We need a cap that closes the outer end of a bike pedal's bore and also holds a ball bearing in place. Depths are from the pedal's outer face, taken at the level of the bore's axis. Casting draft sets the two rails above and below the bore 0.2 to 0.3 mm back from there, and the boss between them, which holds the cap, is set 1.2 mm back.

The cast aluminium body has a counterbore 14.8 mm across and 3.1 deep, then an M14 x 0.75 thread to 14 mm, then a 13 mm bore. The bearing's outer ring, 13 mm outside and 11 mm inside, has its face at 17 mm and rests on a step behind. The cap must press on that ring only, and must do so before it touches anything else. In the middle are the spindle's tip at 8.5 mm and its nut, 9.2 mm over the corners, from 9.8 to 16 mm. These stand still while the cap turns round them.

It is tightened to 5 N m with a 6 mm hexagon key and sees 100 N of thrust. It should not stand out of the pedal, where stones would catch it. Salt and rain reach it. Yearly need: 100,000.

The cap is a plug with a long skirt. I turn it from 6061-T6 bar and anodise it: it is light, and close to the body's metal, which helps in salt.

It is 16.7 mm long, so with its skirt on the ring at 17 mm the head lies 0.3 mm deep, level with the rails to within 0.1 mm. Between the rails it stands 0.9 mm out of the boss, but its 0.8 mm chamfer leaves only 0.1 mm of upright edge there for a stone to catch. The head is 2.2 mm thick in a 3.1 mm counterbore, which leaves 0.6 mm behind it, so the skirt seats first. The skirt is 12.8 mm outside and 11 inside: it meets only the outer ring and clears the nut by over 0.8 mm a side. Its floor stays 0.7 mm off the spindle's tip.

Tightening to 5 N m gives roughly 5,000 / (0.2 x 14) = 1,800 N of clamp, or 53 MPa over the skirt's 33.6 mm². That is far above the 100 N thrust and well within the alloy. As the head does not seat, the thread is sealed with grease against water. Grease can raise the clamp to about 5,000 / (0.15 x 14) = 2,400 N, or 71 MPa, which the skirt also bears.

The key's socket is 5 mm deep, broached over a drilled pilot that goes 0.5 mm deeper for chips. A relief behind the head lets the thread run out.

The model, in CadQuery:

```python
"""End cap. Z runs into the pedal from the cap's outer face, which lies CAP_Y deep; BEARING_Y and CAP_Y are depths from the pedal's face."""

from math import radians, tan
import cadquery as cq

CAP_THREAD = 14
BEARING_Y = 17
CAP_D, CAP_Y, CAP_HEAD, CAP_CHAMFER = 14.4, 0.3, 2.2, 0.8
CAP_L = BEARING_Y - CAP_Y
SOCKET_AF, PILOT_D, CAP_SINK_D = 6.1, 6.15, 7.4  # 6.02 to 6.14 when coated, for a 6 mm hexagon key, ISO 2936
CAP_SOCKET, CAP_PILOT_DEPTH, CAP_RELIEF = 5, 5.5, 1.5
CAP_THREAD_END, SKIRT_D, SKIRT_BORE, CAP_FLOOR = 11.5, 12.8, 11, 7.5


def slope(degrees):
    return tan(radians(degrees))


def turned(points):
    """A solid of revolution from (radius, height) corners."""
    return cq.Workplane("XZ").polyline(points).close().revolve(360, (0, 0, 0), (0, 1, 0))


head, thread, skirt = CAP_D / 2, CAP_THREAD / 2, SKIRT_D / 2
cap = turned([(0, 0), (head - CAP_CHAMFER, 0), (head, CAP_CHAMFER), (head, CAP_HEAD), (skirt, CAP_HEAD), (skirt, CAP_HEAD + CAP_RELIEF),
              (thread, CAP_HEAD + CAP_RELIEF), (thread, CAP_THREAD_END - thread + skirt), (skirt, CAP_THREAD_END), (skirt, CAP_L),
              (SKIRT_BORE / 2, CAP_L), (SKIRT_BORE / 2, CAP_FLOOR), (0, CAP_FLOOR)])
cap = cap.cut(turned([(0, 0), (CAP_SINK_D / 2, 0), (PILOT_D / 2, (CAP_SINK_D - PILOT_D) / 2), (PILOT_D / 2, CAP_PILOT_DEPTH),
                      (0, CAP_PILOT_DEPTH + PILOT_D / 2 * slope(20))]))
socket = (
    cq.Workplane("XY")
    .polygon(6, SOCKET_AF, circumscribed=True)
    .extrude(CAP_SOCKET)
    .rotate((0, 0, 0), (0, 0, 1), 30)
)

result = cap.cut(socket)
```
